Short uprights join the upper and lower rails of a lander frame that is lifted by its upper corners.

- Below: the flat top of the lower rail, 40 mm wide, at z = 0.
- Above: the lower edge of the upper rail's upright leg, 3 mm thick, at z = 155. Its outer face is flush with the lower rail's.
- At the frame's four corners: 3 mm caps close the ends of both rails, and their 40 mm edges, which run inboard, can be welded to as well. The three inner posts have no caps.
- The post's outer face must lie flush with both rails, because clamps and pipes pass there.
- Worst lift, at twice the lander's weight: 1.2 kN of pull along the post and about 70 N·m at its ends, in the plane of the frame's side.
- Sea water at 6,000 m for a year; a magnetic sensor works nearby.
- 84 needed a year.

At the top of an inner post only the 3 mm edge of the upper rail is there to weld to, so the post needs a wall of the same thickness lying in the same plane. A 40 × 40 × 3 mm angle does this: one leg runs along the rail, and the other points inboard and stiffens the post.

The weak section is the top joint, where an inner post is held by one leg only. Its modulus is 3 × 40²/6 = 800 mm³, so 70 N·m gives 88 MPa; the 1.2 kN pull over 120 mm² adds 10 MPa. Titanium grade 2 yields at 275 MPa, is non-magnetic and needs no coating in the sea.

The post is sawn square to 155 mm and has no holes, so either end can go up.

The part in CadQuery (millimetres):

```python
"""Post, lying along X with its middle at the origin and its heel on the X axis; either end can stand on the lower rail, at the brief's z = 0."""

import cadquery as cq

ANGLE, ANGLE_T = 40, 3
UPPER_Z, LOWER_Z = 395, 200  # top faces of the rails, from the ground
POST_L = UPPER_Z - ANGLE - LOWER_Z

result = (
    cq.Workplane("YZ")
    .polyline([(0, 0), (ANGLE, 0), (ANGLE, ANGLE_T), (ANGLE_T, ANGLE_T), (ANGLE_T, ANGLE), (0, ANGLE)])
    .close()
    .extrude(POST_L / 2, both=True)
)
```
